Handles lift a wafer carrier by this piece. One of its ends is also a bearing point when the carrier stands on a tool stage: which end depends on the side where it is fitted.

It wraps three sides of a bar's cap that is 14.4 mm wide, 191.2 mm long and 6 mm thick. Take x from the cap's open side and y from mid-length. The cap has M2 threads at half its thickness: two in the outer side at y ±85, and one in each end at x 4.5. Usable thread is 4.5 mm deep.

The ends must reach y ±101.6, with nothing standing beyond them. The bar under the cap has its back at x 13, and handles need 10 mm of ledge beyond that. Stay within x 38, and flush with the cap's top. The lift is 16 N, upward. It is baked at 550 °C and washed. 600 a year.

A C milled from 6 mm thick 316L bar does both jobs. Its back is 10 mm wide and reaches x 24.4, so the ledge is 11.4 mm. Its noses reach 6 mm beyond the cap's ends, so either can bear on the stage. The seat has 0.06 mm of play in length and sharp corners, so it is milled on edge.

Two M2 screws go in from the side and one from each end. Counterbores 3 mm deep take the 2 mm heads, leaving them 1 mm under the surface. The side counterbores open upward through a 3 mm gap, narrower than the 3.8 mm head, so they can be rinsed.

Lifting at the outer edge tries to roll the flange: 16 × 10 = 160 N·mm. Two side screws, 3 mm from the edge it pivots on, need about 27 N each, a small part of their tightening force. The outer corners are clipped by 10 mm and the upper rim is broken by 0.4 mm.

The part in OpenSCAD (millimetres):

```openscad
// Top flange.

$fn = 96;
eps = 0.01;

SLOTS = 25;
PITCH = 6.35;
END_TO_SLOT = 25.4;  // from either end of the carrier to the middle of the nearest wafer slot
FLOOR_X = 101.6;
SLOT_DEPTH = 10;
SLOT_SPAN = (SLOTS - 1) * PITCH;
LENGTH = SLOT_SPAN + 2 * END_TO_SLOT;
CLEAR_D = 2.4;
BORE_D = 4.2;
FLANGE_X = 116;
FLANGE_W = 10;
FLANGE_T = 6;
NOSE = 6;
CLIP = 10;
SIDE_SCREW_Y = 85;
NOSE_SCREW_X = 4.5;
BORE_DEPTH = 3;
RIM_BREAK = 0.4;
GAP_W = 3;  // the side counterbores open upward by a gap
FLANGE_PLAY = 0.06;  // along the bar's cap
CAP_L = LENGTH - 2 * NOSE;
TIP_X = FLOOR_X - SLOT_DEPTH;
CAP_T = FLANGE_X - FLANGE_W - TIP_X;

// Outline drawn in by inset on every side but x = 0
module plan(inset = 0) {
    x = CAP_T + FLANGE_W;
    y = LENGTH / 2;
    offset(delta = -inset)
        polygon([
            [-inset, -y], [x - CLIP, -y], [x, CLIP - y],
            [x, y - CLIP], [x - CLIP, y], [-inset, y]
        ]);
}

module blank() {
    translate([0, 0, -FLANGE_T / 2])
        hull() {
            linear_extrude(FLANGE_T - RIM_BREAK) plan();
            linear_extrude(FLANGE_T) plan(RIM_BREAK);
        }
}

// Counterbored screw hole, mouth at the origin, going down
module screw_hole() {
    translate([0, 0, -FLANGE_W - eps])
        cylinder(d = CLEAR_D, h = FLANGE_W + 2 * eps);
    translate([0, 0, -BORE_DEPTH])
        cylinder(d = BORE_D, h = BORE_DEPTH + eps);
}

module flange() {
    difference() {
        blank();
        cube([2 * CAP_T, CAP_L + FLANGE_PLAY, FLANGE_T + 2 * eps], center = true);
        for (end = [-1, 1]) {
            translate([CAP_T + FLANGE_W, end * SIDE_SCREW_Y, 0])
                rotate([0, 90, 0]) {
                    screw_hole();
                    translate([-FLANGE_T, -GAP_W / 2, -BORE_DEPTH])
                        cube([FLANGE_T, GAP_W, BORE_DEPTH + eps]);
                }
            translate([NOSE_SCREW_X, end * LENGTH / 2, 0])
                rotate([-end * 90, 0, 0])
                    screw_hole();
        }
    }
}

flange();
```
